To change a grinding wheel, the operator takes the side cover off its hood, and three posts inside the hood hold that cover. Taking the inner face of the hood's 4.76 mm steel back plate as zero, each post reaches to the cover's inner face at 122.5 mm, level with the edge of the hood's rim; the back plate has no hole there, the cover has a 9 mm hole on the post's axis for an M8 x 20 cap screw and is itself 4.76 mm thick, and other parts of the hood come as near as 15 mm to that axis. Should the wheel burst, the screw must break before the post or its root gives way, which means a pull of about 29 kN, and with coolant and grit all round we need 600 posts a year.

This is a spacer with a thread at one end, so it is cut from round bright bar, whose outside needs no turning. Both ends are faced to bring it to 122.5 mm, so that the cover lies on posts and rim together. Mild steel welds readily to the back plate, which then needs no hole; the post is painted with the hood, its thread plugged.

The 20 mm diameter comes from the weld. A 3 mm throat round 63 mm gives 188 mm², which at 208 N/mm² in shear holds 39 kN, more than the screw's 29 kN. A 12 mm bar would have only 113 mm² and 24 kN. Beside the thread, 314 - 50 = 264 mm² of steel remains, good for 62 kN at yield.

The screw enters by 20 - 4.76 = 15.2 mm, nearly twice its diameter, so the softer thread in the post doesn't strip first. The full thread is 18.5 mm deep, and the screw can't bottom before it clamps the cover.

CAD program (build123d, mm):

```python
"""Hood post. z = 0 is its threaded end, at the cover's inner face; the back plate's inner face lies at z = -122.5."""

from functools import cache
from build123d import *

PLATE = 4.76
PITCH = {3: 0.5, 4: 0.7, 5: 0.8, 6: 1, 8: 1.25, 10: 1.5, 12: 1.75, 16: 2, 20: 2.5}
HOOD_X = (-378, -246)
CUT = Mode.SUBTRACT


def outline(points):
    """A face from corners (u, v), or (u, v, radius) where they are rounded."""
    if sum(a[0] * b[1] - a[1] * b[0] for a, b in zip(points, [*points[1:], points[0]])) < 0:
        points = points[::-1]
    with BuildSketch() as sketch:
        Polygon(*[p[:2] for p in points], align=None)
        for u, v, *radius in points:
            if radius and radius[0]:
                fillet(sketch.vertices().sort_by_distance((u, v, 0))[0], radius[0])
    return sketch.sketch


def turned(profile, mode=Mode.ADD, at=Location()):
    """Revolves corners (diameter, z) or (diameter, z, radius) about the z axis of `at`."""
    face = Plane.XZ * outline([(d / 2, *rest) for d, *rest in profile])
    revolve(at * face, Axis.Z.located(at), mode=mode)


def stepped(start, *steps, bore=0, edge=0.5, at=Location()):
    """A shaft or sleeve from z = start, in steps (diameter, up to z), with both ends chamfered."""
    profile, z = [], start
    for d, end in steps:
        profile += [(d, z), (d, end)]
        z = end
    if edge:
        first, last = steps[0][0], steps[-1][0]
        profile = [(first - 2 * edge, start), (first, start + edge), *profile[1:-1], (last, z - edge), (last - 2 * edge, z)]
    turned([(bore, start), *profile, (bore, z)], at=at)


@cache
def drill(*profile):
    with BuildPart() as tool:
        turned([(0, profile[0][1]), *profile, (0, profile[-1][1])])
    return tool.part


def drilled(tool, places):
    add([place * tool for place in places], mode=CUT)


def tap(d, depth, mouth=0, pitch=0):
    """A tapped hole for a thread that reaches to -depth: two pitches more of thread, and two of core hole."""
    p = pitch or PITCH[d]
    return drill((d, mouth), (d, -depth - 2 * p), (round(d - p + 0.01, 1), -depth - 2 * p), (round(d - p + 0.01, 1), -depth - 4 * p))


d = 20
length = HOOD_X[1] - HOOD_X[0] - 2 * PLATE
thread = 8

with BuildPart() as rod:
    stepped(-length, (d, 0))
    drilled(tap(thread, 16), [Location()])

result = rod.part
```
